A bundle of cables enters the hollow forearm shaft of a robot from behind, exactly on the shaft's axis. Just outside, a block clamp must hold it still while the shaft rolls 300° either way. Your part carries that clamp.

Measure from the shaft's axis and from the gear cover's flat back face. The cover has two M8 threads 90 mm above the axis, 18 mm to each side. The clamp is 42 high, 59 across and 30 along the cables, with its bore at half height. Its two M6 screws are 40 apart, across the cables, and its middle belongs 38 mm behind the cover. The turning parts end 2 mm inside the cover's face, so nothing may reach in. Allow for a 100 N tug along the cables. Dusty hall; 800 a year.

The threads are above the axis and the clamp has to be on it, so the simplest shape is an angle: one leg flat on the cover, the other a shelf from which the clamp hangs. With the bore at half of 42 mm, the shelf's underside lies 21 mm above the axis.

It is one strip of 4 mm DC01, 68 mm wide, laser-cut and bent once at a 4 mm inside radius. The upright leg rises to 104 mm and has two 9 mm holes. The shelf reaches 56 mm back, past the clamp's far edge at 53, and has two 6.6 mm holes for screws with nuts on top.

A 100 N tug acts 90 mm below the screws. Across the holes 50 mm of width is left: 9,000 / (50 × 16 / 6) = 68 MPa, which mild steel takes. The leg lies wholly behind the cover's face, clear of the turning shaft. Tumbling breaks the edges near the cables, and paint protects it.

CAD program (CadQuery, mm):

```python
"""Clamp bracket. X runs across the cables, Y up and Z toward the gear cover; the shaft's axis lies at Y = 200, and the cover's back face at Z = 4."""

import math
import cadquery as cq

CLEARANCE = {6: 6.6, 8: 9}
CLAMP_SPAN, CLAMP_HIGH = 40, 42  # DIN 3015-1 clamps, group 4: between their screws, and their height
ELBOW_RISE = 200
COVER_BACK = -310
REAR_BRACKET_BOLTS = [(-18, 290), (18, 290)]
REAR_CLAMP = (-348, 0, ELBOW_RISE + CLAMP_HIGH / 2)
BEND_K = 0.38


def allowance(thick):
    return math.pi / 2 * thick * (1 + BEND_K)


t = 4
half_width, low, high, corner = 34, 172, 304, 8  # the flat blank
outer = REAR_CLAMP[2]  # the flange's outer face
bend = outer + 2 * t  # where the flat part ends; the bend's inner radius is one thickness
flange_end = -t - (bend - allowance(t) - low)
clamp_level = t - (COVER_BACK - REAR_CLAMP[0])

piece = (
    cq.Workplane("YZ")
    .moveTo(high, 0)
    .lineTo(high, t)
    .lineTo(bend, t)
    .tangentArcPoint((outer, -t), relative=False)
    .lineTo(outer, flange_end)
    .lineTo(outer + t, flange_end)
    .lineTo(outer + t, -t)
    .tangentArcPoint((bend, 0), relative=False)
    .close()
    .extrude(half_width, both=True)
    .edges("|Z and >Y")
    .fillet(corner)
    .edges("|Y and <Z")
    .fillet(corner)
)

cover_holes = cq.Workplane("XY").pushPoints(REAR_BRACKET_BOLTS).circle(CLEARANCE[8] / 2).extrude(t)
clamp_holes = (
    cq.Workplane("XZ", origin=(0, outer + t, 0))
    .pushPoints([(s * CLAMP_SPAN / 2, clamp_level) for s in (-1, 1)])
    .circle(CLEARANCE[6] / 2)
    .extrude(t)
)

result = piece.cut(cover_holes).cut(clamp_holes)
```
